- Purpose: close the service opening in the back of a robot's flared skirt, and let out the warm air from the computers behind it.
- Opening: 150 × 150 mm seen from behind, corner radius 14, its middle 352 mm above the floor.
- Skirt: round, with outside radius 212 at height 290, 178 at 358 and 144 at 426; wall 3 mm. The part should lie flush.
- A frame behind the opening, 3.1 mm under the outside surface, has M3 threads square to the skin: 65 mm each side of the middle at height 292, and 64 mm at height 412.
- Inside the frame 118 × 118 mm is clear.
- A fan with 19 cm² of free area feeds the space. Nothing thicker than 5 mm may get in.
- Technicians open it with a hex key. 80 a year.

The panel has to continue a surface that is nearly a cone, curved round the robot and straight up the slope to within half a millimetre, with slots and slanted screw holes. At this number I print it in PA12, which needs no former or drilling jig, and paint it like the skirt.

It is 3 mm thick, the same as the skirt's wall, so it lies flush with the frame just behind it. I make it 0.6 mm smaller than the opening all round, which leaves room for paint.

Seven slots, each 84 × 4 mm at 12 mm pitch, let the air out. Together they open 23 cm², more than the fan's 19 cm², and 4 mm keeps fingers and pens out. They stay within the frame's clear 118 mm, so nothing blocks them from behind.

Four 3.4 mm holes stand square to the skin at the frame's threads, so the screw heads sit flat on the curve.

The model, in build123d:

```python
"""Hatch."""

import functools
import math
from bisect import bisect
from build123d import *

SUB, CUT = Mode.SUBTRACT, Mode.INTERSECT


def centred(*rows):
    """Rows (z, half width, front, back, fullness) of a body on the centre line."""
    return tuple((z, -w, w, y0, y1, n) for z, w, y0, y1, n in rows)


def circular(*rows):
    """Rows (z, radius) of a round body."""
    return centred(*((z, r, -r, r, 2) for z, r in rows))


def polar(radius, angle):
    return radius * math.cos(math.radians(angle)), radius * math.sin(math.radians(angle))


def tan(angle):
    return math.tan(math.radians(angle))


CLEAR = {3: 3.4, 4: 4.5, 5: 5.5, 6: 6.6, 8: 9}
FORMED_WALL = 3
FLARE = ((216, 251), (236, 241), (290, 212), (358, 178), (426, 144), (494, 115), (563, 96), (610, 92))
SKIRT = circular(*FLARE, (660, 92))
HATCH = (150, 150)
HATCH_Z = 352
HATCH_R = 14
HATCH_SCREWS = ((162, 292), (198, 292), (155, 412), (205, 412))  # angle, height


def on_skirt(angle, z):
    slope = (row_at(SKIRT, z - 1)[1] - row_at(SKIRT, z + 1)[1]) / 2
    return Rot(0, 0, angle) * Pos(0, -row_at(SKIRT, z)[1], z) * Rot(90 - math.degrees(math.atan(slope)), 0, 0)


def row_at(rows, z):
    """The row at any height, on curves that pass through the rows and never overshoot them."""
    k = min(max(bisect([r[0] for r in rows], z) - 1, 0), len(rows) - 2)
    h = rows[k + 1][0] - rows[k][0]
    t = min(max((z - rows[k][0]) / h, 0), 1)

    def slope(j, i):
        a, b = ((rows[m + 1][i] - rows[m][i]) / (rows[m + 1][0] - rows[m][0]) for m in (max(j - 1, 0), min(j, len(rows) - 2)))
        return 2 * a * b / (a + b) if a * b > 0 else 0

    return [(1 + 2 * t) * (1 - t) ** 2 * rows[k][i] + t * (1 - t) ** 2 * h * slope(k, i) + t * t * (3 - 2 * t) * rows[k + 1][i] + t * t * (t - 1) * h * slope(k + 1, i) for i in range(1, 6)]


def inset(rows, z, wall):
    """The row of the surface that lies a wall inside the skin (outside, if negative)."""
    ring = [(row_at(rows, z + rise), run) for run, rise in (polar(wall, a) for a in range(-90, 91, 3))]
    low, high = (max, min) if wall > 0 else (min, max)
    return low(r[0] + w for r, w in ring), high(r[1] - w for r, w in ring), low(r[2] + w for r, w in ring), high(r[3] - w for r, w in ring), row_at(rows, z)[4]


def through(sketch, y0, y1):
    """A front view outline drawn out from y0 to y1."""
    return [Solid.extrude((Plane.XZ.offset(-y0) * face), (0, y1 - y0, 0)) for face in sketch.faces()]


def peg(place, d, length, draft=0, start=0):
    """A round bar along the place's z; with draft it widens as it goes."""
    plane = Plane(place * Pos(0, 0, start))
    return Solid.make_cone(d / 2, d / 2 + length * tan(draft), length, plane) if draft else Solid.make_cylinder(d / 2, length, plane)


@functools.cache
def skirt_form(wall=0):
    """The round body that lies a wall inside the skirt's skin."""
    low, high = SKIRT[0][0] + 8 - wall / 2, SKIRT[-1][0] - 8 + wall / 2
    with BuildPart() as form:
        with BuildSketch(Plane.XZ):
            with BuildLine():
                flare = Spline([(inset(SKIRT, z, wall)[1], z) for z in (low + (high - low) * k / 24 for k in range(25))])
                Polyline(flare @ 1, (0, high), (0, low), flare @ 0)
            make_face()
        revolve(axis=Axis.Z)
    return form.part


def hatch_outline(grow=0):
    with BuildSketch() as opening:
        with Locations((0, HATCH_Z)):
            RectangleRounded(HATCH[0] + 2 * grow, HATCH[1] + 2 * grow, max(HATCH_R + grow, 6))
    return opening.sketch


HATCH_SEATS = [on_skirt(angle, z) for angle, z in HATCH_SCREWS]

with BuildPart() as hatch:
    add(skirt_form())
    add(skirt_form(FORMED_WALL), mode=SUB)
    add(through(hatch_outline(-0.6), 60, 300), mode=CUT)
    with BuildSketch() as vents:
        with Locations((0, HATCH_Z)), GridLocations(0, 12, 1, 7):
            SlotOverall(84, 4)
    add(through(vents.sketch, 60, 300), mode=SUB)
    for seat in HATCH_SEATS:
        add(peg(seat, CLEAR[3], 12, start=-6), mode=SUB)

result = hatch.part
```
